Tilt on a welding positioner must end at 0° and at 90°. A fixed pin, 30 mm in diameter, stands on the inside of one upright; design the piece on the moving head that meets it at both limits.

With the head at 0° and the tilt axis as datum, the pin's centre is 45 mm behind the axis and 45 mm below. The head then turns so that its top goes forward. Its flat end face, of S235 steel, is 120 mm wide, reaches 30 mm below the axis and lies 18.5 mm from the upright. Two unused M8 threads go through it, one 29 mm behind the axis and 21 mm below, the other 34 mm in front and 12 mm below. The pin stands 9 mm out from the upright. Round the tilt axis a bearing sleeve, 38 mm in diameter, stands 16.8 mm out from the upright, and three screw ends, 26.5 mm from the axis, stand 1.2 mm out. An operator who pulls the handwheel with 150 N presses the two together with 6.5 kN. We build 300 heads a year.

The pin's top is 45 − 15 = 30 mm below the axis, level with the head's lower edge. A straight bar with its underside at that level therefore touches the pin 45 mm behind the middle at 0°, and 45 mm in front of it after 90°. One bar 100 mm long serves both limits, with 5 mm to spare at each end.

It stands 16 mm out from the end face. That overlaps the pin by 6.5 mm and leaves 2.5 mm to the upright and 1.3 mm to the screw ends. The bar's top, 30 − 10 = 20 mm below the axis, clears the sleeve by 1 mm.

The bar is laser-cut from 10 mm S355 plate and welded to the head. If only 18 mm of its length carries the blow, 6.5 kN acting 13 mm out gives 6,500 × 13 / (18 × 10² / 6) = 282 MPa, below the steel's 355 MPa. The outer corners are rounded to 1 mm.

At both limits the blow pulls the joint open at the underside, and there a square bar would lie level with the head's edge, with no room for a fillet. A 5 mm fillet on top alone, 3.5 mm thick at its throat, would see 6,500 × 13 / (18 × 3.5² / 6) = 2,300 MPa.

The lower edge that meets the head is therefore bevelled by 5 mm × 45° after cutting. The bevel is filled with weld from end to end, and a 5 mm fillet is laid on top. With a lever of 7.5 mm from the bevel's middle to the bar's top, the lower weld then sees 6,500 × 13 / 7.5 / (18 × 5) = 125 MPa, below the end face's 235 MPa. The fillet leaves out the middle 76 mm, where the sleeve is close and the two threads lie open, and the lower bead stays within 8 mm of the end face, clear of the pin.

The part in build123d (millimetres):

```python
"""Stop bar. The origin lies on the head's end face, 30 mm below the tilt axis; at 0° x points away from the upright, y to the rear and z up."""

from build123d import *

STOP_BAR = (16, 100, 10)
WELD_BEVEL = 5  # on the lower edge that meets the head, filled with weld


def outline(*corners):
    """A sketch through corners (x, y), or (x, y, radius) where they are rounded."""
    area = sum(a[0] * b[1] - a[1] * b[0] for a, b in zip(corners, corners[1:] + corners[:1]))
    with BuildSketch() as s:
        Polygon(*[c[:2] for c in corners][:: 1 if area > 0 else -1], align=None)
        for x, y, r in (c for c in corners if len(c) == 3):
            fillet(s.vertices().sort_by_distance((x, y, 0))[0], r)
    return s.sketch


def prism(sketch, plane, low, high, mode=Mode.ADD):
    """Extrudes a sketch on a plane, between two heights over it."""
    extrude(plane.offset(low) * sketch, amount=high - low, dir=plane.z_dir, mode=mode)


w, length, t = STOP_BAR
with BuildPart() as p:
    prism(outline((0, -length / 2), (0, length / 2), (-w, length / 2, 1), (-w, -length / 2, 1)), Plane.XY, 0, t)
    chamfer(p.edges().filter_by(Axis.Y).group_by(Axis.Z)[0].sort_by(Axis.X)[-1], WELD_BEVEL)

result = p.part
```
